A toy's single wheel runs in a V groove on a 1 to 1.5 mm string or on a stand's rounded rim, 3.2 mm wide, and it is split at the groove's bottom; this is the plain half. The other half has a flat joint face, a 5.8 mm hub through its middle, and four pegs, 2.4 mm across and 2.8 mm long, on an 8 mm radius at 45° to the cross axes. Its side of the groove is 0.5 mm from the joint at 13.6 mm radius and opens to 3 mm at 17.5 mm. A fixed rod passes 18 mm from the axle, and beyond 16.8 mm radius a boss stands 4.2 mm from the joint. The toy weighs about 165 g and falls over often. 100,000 a year, for indoor use.

This half mirrors the other's flank, so that string and rim run in the middle. The 3.2 mm rim touches both flanks at about 14.9 mm radius and never reaches the bottom. The edge stops at 17.5 mm, 0.5 mm short of the rod, and the lip's outer face at 3.6 mm clears the boss by 0.6 mm.

Behind the flank the side is dished down to a 1.2 mm web, so the rim isn't a solid lump that would sink. The web alone is too thin to grip the pegs, so four bosses make the sockets 2.8 mm deep. Each socket is 2.9 mm wide, with four ribs that leave 2.2 mm, and the pegs crush these. The hub passes through a 6 mm hole with play; the pegs do the locating.

It is ABS, injection moulded with the gate in a 0.5 mm well in the joint face. The scar can't hold the halves apart, and the other half hides it.

The part in build123d (millimetres):

```python
"""Wheel flange."""

from math import cos, radians, sin, tan
from build123d import *

DRAFT = 0.7
RIB = 1.2
CRUSH = 0.2  # the ribs that grip a pressed peg or shaft are tight by twice the moulding tolerance
PEG_SEAT, SHAFT_SEAT = (0.5, 4, 0.8), (0.1, 6, 0.5)  # the bore's clearance between the ribs, their number and their diameter
LEAD = 0.3  # lead-in chamfers
GATE_WELL, GATE_WELL_RIM, GATE_WELL_DRAFT = 0.5, 0.3, 20  # a pin gate on a face that seats or runs is sunk so deep
WHEEL_R, WHEEL_HALF = 17.5, 3.6
GROOVE_R, GROOVE_FLOOR, GROOVE_MOUTH = 13.6, 0.5, 3  # half widths; takes the stand's bead or a 1 mm string
DISH_R, DISH_MOUTH_R, DISH_STEP = 12.2, 15.2, 2.3
HUB_D = 5.8
WHEEL_PEGS, WHEEL_PEG_R, WHEEL_PEG_D, WHEEL_PEG_H = 4, 8, 2.4, 2.8
END_PLAY = 0.2


def polar(radius, angle, centre=(0, 0)):
    return centre[0] + radius * cos(radians(angle)), centre[1] + radius * sin(radians(angle))


def lean(height, draft=DRAFT):
    """What the draft takes off a face of that height."""
    return abs(height) * tan(radians(draft))


FLANGE_GATE = ((WHEEL_PEG_R, 0), 1.2)  # each sunk gate's place and diameter


def pad(plan, z0, z1, mode=Mode.ADD, draft=DRAFT, plane=Plane.XY):
    """Extrudes a sketch from z0 to z1; its sides lean in by the draft on the way."""
    way = plane.z_dir * (1 if z1 > z0 else -1)
    for face in (plane.offset(z0).location * plan).faces():
        solid = Solid.extrude(face, way * abs(z1 - z0))
        sides = [f for f in solid.faces() if abs(f.normal_at().dot(way)) < 0.5]
        add(solid.draft(sides, Plane(face.center(), z_dir=way), draft) if draft else solid, mode=mode)


def post(at, d, z0, z1, mode=Mode.ADD, draft=DRAFT, plane=Plane.XY):
    """A round boss or cored hole, d across at z0."""
    with BuildSketch() as plan, Locations(at):
        Circle(d / 2)
    pad(plan.sketch, z0, z1, mode, draft, plane)


def outline(corners):
    """A sketch through corners (x, y), rounded where they are (x, y, radius)."""
    with BuildSketch() as plan:
        with BuildLine():
            Polyline([c[:2] for c in corners], close=True)
        make_face()
        for x, y, radius in (c for c in corners if len(c) > 2 and c[2]):
            fillet(plan.vertices().sort_by_distance((x, y, 0))[0], radius)
    return plan.sketch


def turned(corners, mode=Mode.ADD, at=(0, 0), plane=Plane.XY):
    """Revolves a section of (radius, z) corners about the plane's normal."""
    with BuildPart() as body:
        revolve(Plane.XZ.location * outline(corners), Axis.Z)
    add(plane.location * Pos(*at) * body.part, mode=mode)


def bore(at, d, z0, z1, plane=Plane.XY, lead=LEAD, draft=0):
    """A cored hole, d across at half its length, its mouth at z0 chamfered."""
    taper, inside = lean(z1 - z0, draft) / 2, z0 + lead if z1 > z0 else z0 - lead
    turned([(0, z0), (d / 2 + taper + lead, z0), (d / 2 + taper, inside), (d / 2 - taper, z1), (0, z1)], Mode.SUBTRACT, at, plane)


def crush_ribs(d, angles, rib_d=SHAFT_SEAT[2]):
    """The plan of the ribs that a peg or shaft of d crushes."""
    with BuildSketch() as plan, Locations([polar((d - CRUSH + rib_d) / 2, angle) for angle in angles]):
        Circle(rib_d / 2)
    return plan.sketch


def seat_room(d, z0, z1, seat, draft=0):
    """A bore that is clear of a peg or shaft of d. Only its ribs grip: they have no draft, and room to spread."""
    play, count, rib_d = seat
    with BuildPart() as room:
        post((0, 0), d + play + 2 * lean(z1 - z0, draft), z0, z1, draft=draft)
        pad(crush_ribs(d, [90 + k * 360 / count for k in range(count)], rib_d), z0, z1, Mode.SUBTRACT, 0)
    return room.part


def ribbed_bore(at, d, z0, z1, seat=PEG_SEAT, draft=0, plane=Plane.XY):
    """The seat of a peg or shaft that is pressed in at z0; its mouth and ribs are chamfered."""
    lead = CRUSH + seat[0] / 2 + lean(z1 - z0, draft) + 0.1
    inside = z0 + lead if z1 > z0 else z0 - lead
    add(plane.location * Pos(*at) * seat_room(d, z0, z1, seat, draft), mode=Mode.SUBTRACT)
    turned([(0, z0), (d / 2 - CRUSH + lead, z0), (d / 2 - CRUSH, inside), (0, inside)], Mode.SUBTRACT, at, plane)


def gate_well(at, gate_d, face):
    """The gate's scar lies below the face, which looks toward -z."""
    post(at, gate_d + 2 * GATE_WELL_RIM, face, face + GATE_WELL, Mode.SUBTRACT, GATE_WELL_DRAFT)


def wheel_pegs():
    return [polar(WHEEL_PEG_R, (k + 0.5) * 360 / WHEEL_PEGS) for k in range(WHEEL_PEGS)]


with BuildPart() as flange:
    turned([(0, 0), (GROOVE_R, 0), (GROOVE_R, GROOVE_FLOOR), (WHEEL_R, GROOVE_MOUTH), (WHEEL_R, WHEEL_HALF, 0.3), (DISH_MOUTH_R, WHEEL_HALF), (DISH_R, DISH_STEP), (DISH_R - 0.2, RIB), (0, RIB)])
    for at in wheel_pegs():
        post(at, WHEEL_PEG_D + PEG_SEAT[0] + 2, RIB, WHEEL_PEG_H)
        ribbed_bore(at, WHEEL_PEG_D, 0, WHEEL_PEG_H)
    bore((0, 0), HUB_D + END_PLAY, 0, RIB)
    gate_well(*FLANGE_GATE, 0)

result = flange.part
```
